A floating ball in a water valve is held between two sealing rings, one each side. This is the ring.

- Pocket: 20.0 mm diameter, 3.5 mm deep, flat floor, with a 15 mm passage behind it. The ring must not narrow the passage.
- Ball: 24.5 mm diameter, chrome plated, centre 11.5 mm in front of the pocket floor. The distance is fixed by metal shoulders.
- The ring must seal with almost no line pressure, and also when 41 bar pushes the shut ball into it.
- The ball makes quarter turns by hand, so friction must be low.
- Water up to 80 °C, drinking quality. Both ends of the valve are soldered by torch with the ring in place.
- Two per valve, 120,000 a year.

PTFE suits all of this: low friction on chrome, safe in drinking water, and more tolerant of soldering heat than rubber. The ring is turned on the end of a PTFE tube, parted off and faced to thickness. It is turned 19.9 mm outside, 15.1 mm in the bore and 3.3 mm high, with the centre of the dish's 12.21 mm radius 11.75 mm from the back, 0.25 mm further forward than in place. So it slips into its pocket, and closing the valve to its metal shoulders crushes the dish on the ball until the ring fills the pocket. The program draws that final shape. A ring turned to it would have no play in the pocket and only 0.04 mm of squeeze, which the tolerances can use up.

In place it fills the pocket at 20 mm outside and 15 mm bore. It is 3.3 mm high, so its front stays 0.2 mm below the pocket's mouth and the metal backs its whole rim. A spherical dish takes the ball from 7.5 to 9.05 mm radius. The dish is 0.04 mm smaller in radius than the ball; that elastic squeeze seals at low pressure.

At 41 bar the ball pushes with 4.1 × 257 = 1,054 N on 81 mm² of projected face, about 13 MPa. That is high for PTFE in the open, which is why the ring is enclosed. A 0.3 mm chamfer keeps its back edge out of the pocket's corner.

The part in OpenSCAD (millimetres):

```openscad
// Seat, as squeezed to shape in the valve, not as turned. Its back lies on z = 0 and the ball is above.

$fn = 96;

PORT = 15;  // full port
EDGE = 0.3;  // small chamfers
POCKET_D = 20;
POCKET_Y = [8, 11.5];  // mouth and floor of each seat pocket
BALL_D = 24.5;
SEAT_H = 3.3;
SPRING_BACK = 0.04;  // the part of the squeeze on the seat that stays elastic

outside = POCKET_D;
bore = PORT;
crush = 0;

module ball_profile() {
    translate([0, POCKET_Y[1] + crush])
        circle(r = BALL_D / 2 - SPRING_BACK);
}

module seat() {
    rotate_extrude()
        difference() {
            polygon([
                [bore / 2, 0],
                [outside / 2 - EDGE, 0],
                [outside / 2, EDGE],
                [outside / 2, SEAT_H],
                [bore / 2, SEAT_H]
            ]);
            ball_profile();
        }
}

seat();
```
